A mine robot's 3 kg camera head hangs on this bracket, which turns on a 15 mm hollow pan spindle that enters 14 mm from below, with an O-ring 2.5 to 4.5 mm above the underside and a flat on its left, centred 9.5 mm up; datum is the pan axis at the bracket's underside, x forward, y left. A tilt module, 70 × 48 mm with 6 mm corner radii, 46 mm of its length behind its axis, bolts on at y = −30 with its axis at x = 52, z = 48 and M4 threads 40.5 behind and 18.5 ahead of it, ±18.5 in height; two torch clamps have M4 threads at x = 5 and 52, z = 80, and a voice unit, on the opposite face at y = −36, M3 threads at x = −28, z = 36 and 64. The camera box tilts past at y = −41, from 45° down to 80° up, with a 4 mm pin at 30 mm radius, straight behind the axis when level, that needs stops 2.4° beyond; the tower's pan stop, also a 4 mm pin, has the same radius and stands straight left of the pan axis, for 170° each way. The spindle's cable leaves through an M16 gland, either clutch slips at 4 N m, it gets wet, and ten are wanted yearly.

Everything bolts to one upright plate, 6 mm thick, from y = −36 to −30. That leaves 5 mm to the tilting camera box, so the M4 screws for module and clamps are countersunk on that side.

A boss on the same block carries the spindle. It is 22 mm high under the tilt module, 2 mm clear of it, and rises to a 40 mm neck behind. At the neck's foot, an 11 mm radius leaves 0.76 mm to the module's rounded corner. An 8 mm way leads the cable from the spindle's seat up to the gland's thread, and the neck is closed above it. An M5 set screw from the left bears on the spindle's flat. Its thread opens into the seat above the O-ring, so it goes in with thread-locker all round; with that, the O-ring and the gland, water has no open path into the spindle.

Pins pressed into 3.98 mm holes form the stops: one underneath for pan, two through the plate for tilt. At 30 mm radius each takes 4 / 0.03 = 133 N.

Milled in one piece from 6061, plate and spindle seat stay square without a joint that could work loose.

The part in CadQuery (millimetres):

```python
"""Head bracket."""

import math
import cadquery as cq

BOTH = (-1, 1)
LEAD_IN = 0.5  # chamfer on shaft ends, spigots and seats
SEAT = 0.01
ROOT_R = 11
TOP_T = 6
POD_SCREWS = [(x, 18.5 * j) for x in (-40.5, 18.5) for j in BOTH]
SPINDLE_D = 15
SPINDLE_IN = 14
SET_IN = 9.5
TILT_RANGE = (-45, 80)
OVERRUN = 2.4
STOP_PIN_D = 4
STOP_PIN_IN = 5.5
STOP_R = 30
STOP_LEAD = OVERRUN + 2 * math.degrees(math.asin(STOP_PIN_D / 2 / STOP_R))
TILT_X = 52
TILT_Z = 48
HEAD_FACE_Y = -36
HEAD_T = TOP_T
CLAMPS = (5, 52)
CLAMP_BOLT_Z = 80
VOICE_AT = (-28, 50)
DRILL_POINT, GLAND_PITCH = 140, 1.5


def polar(r, angle):
    return r * math.cos(math.radians(angle)), r * math.sin(math.radians(angle))


def tip(d):
    """Length of the drill point of a drill of diameter d."""
    return d / 2 / math.tan(math.radians(DRILL_POINT / 2))


def revolved(plane, origin, points):
    return cq.Workplane(plane, origin=origin).polyline(points).close().revolve(360, (0, 0), (0, 1))


TILT_STOPS = [polar(STOP_R, 180 + end + s * STOP_LEAD) for s, end in zip(BOTH, TILT_RANGE)]
STOP_HOLE_D, STOP_DRILL_D = STOP_PIN_D - 2 * SEAT, 3.8

HEAD_BOSS, HEAD_BOSS_H = 20, 22
HEAD_NECK_X, HEAD_NECK_H, HEAD_GLAND = 4, 40, (-8, HEAD_BOSS, 28)  # the spindle's bore ends under a closed neck; its cores leave by a gland
VOICE_SCREWS = [(VOICE_AT[0], VOICE_AT[1] + 14 * j) for j in BOTH]
TILT_SCREWS = [(TILT_X + x, TILT_Z + z) for x, z in POD_SCREWS]
HEAD_WAY_X = -3

# side plate with its through holes, all entered from the head's face
side = (
    cq.Workplane("XZ", origin=(0, HEAD_FACE_Y, 0))
    .polyline([(-28, 0), (78, 0), (78, 88), (-8, 88), (-52, 69), (-52, 27)])
    .close()
    .extrude(-HEAD_T)
    .edges("|Y")
    .fillet(6)
    .pushPoints([(TILT_X, TILT_Z)])
    .hole(20)
    .pushPoints([(TILT_X + x, TILT_Z + z) for x, z in TILT_STOPS])
    .cskHole(STOP_HOLE_D, STOP_HOLE_D + 2 * LEAD_IN, 90)
    .pushPoints(TILT_SCREWS + [(x, CLAMP_BOLT_Z) for x in CLAMPS])
    .cskHole(4.5, 2.24 * 4, 90)
    .pushPoints(VOICE_SCREWS)
    .hole(3.4)
)

boss = (
    cq.Workplane("XZ", origin=(0, HEAD_FACE_Y, 0))
    .polyline([(-HEAD_BOSS, 0), (HEAD_BOSS, 0), (HEAD_BOSS, HEAD_BOSS_H), (HEAD_NECK_X, HEAD_BOSS_H), (HEAD_NECK_X, HEAD_NECK_H), (-HEAD_BOSS, HEAD_NECK_H)])
    .close()
    .extrude(HEAD_FACE_Y - HEAD_BOSS)
    .edges(cq.selectors.NearestToPointSelector((HEAD_NECK_X, (HEAD_FACE_Y + HEAD_BOSS) / 2, HEAD_BOSS_H)))
    .fillet(ROOT_R)
)

# spindle bore, and the way for the cores above it
r = SPINDLE_D / 2
spindle = revolved("XZ", (0, 0, 0), [(0, 0), (r + LEAD_IN, 0), (r, LEAD_IN), (r, SPINDLE_IN), (0, SPINDLE_IN)])
way = revolved("XZ", (HEAD_WAY_X, 0, 0), [(0, SPINDLE_IN), (4, SPINDLE_IN), (4, HEAD_GLAND[2]), (0, HEAD_GLAND[2] + tip(8))])

# tapped gland hole, M16 x 1.5
core = 16 - GLAND_PITCH
gland_end = -2
drill_end = gland_end - 2 * GLAND_PITCH
gland = revolved(
    "XY",
    (HEAD_GLAND[0], 0, HEAD_GLAND[2]),
    [(0, HEAD_BOSS), (8, HEAD_BOSS), (8, gland_end), (core / 2, gland_end), (core / 2, drill_end), (0, drill_end - tip(core))],
)

# M5 set screw into the spindle bore
set_screw = cq.Workplane("XZ", origin=(0, HEAD_BOSS, SET_IN)).circle(2.5).extrude(HEAD_BOSS - 6)

# reamed hole for the pan stop pin
r, core = STOP_HOLE_D / 2, STOP_DRILL_D / 2
pan_pin = revolved(
    "XZ",
    (0, -STOP_R, 0),
    [(0, 0), (r + LEAD_IN, 0), (r, LEAD_IN), (r, STOP_PIN_IN), (core, STOP_PIN_IN), (core, STOP_PIN_IN + 1), (0, STOP_PIN_IN + 1 + tip(STOP_DRILL_D))],
)

result = side.union(boss).cut(spindle).cut(way).cut(gland).cut(set_screw).cut(pan_pin)
```
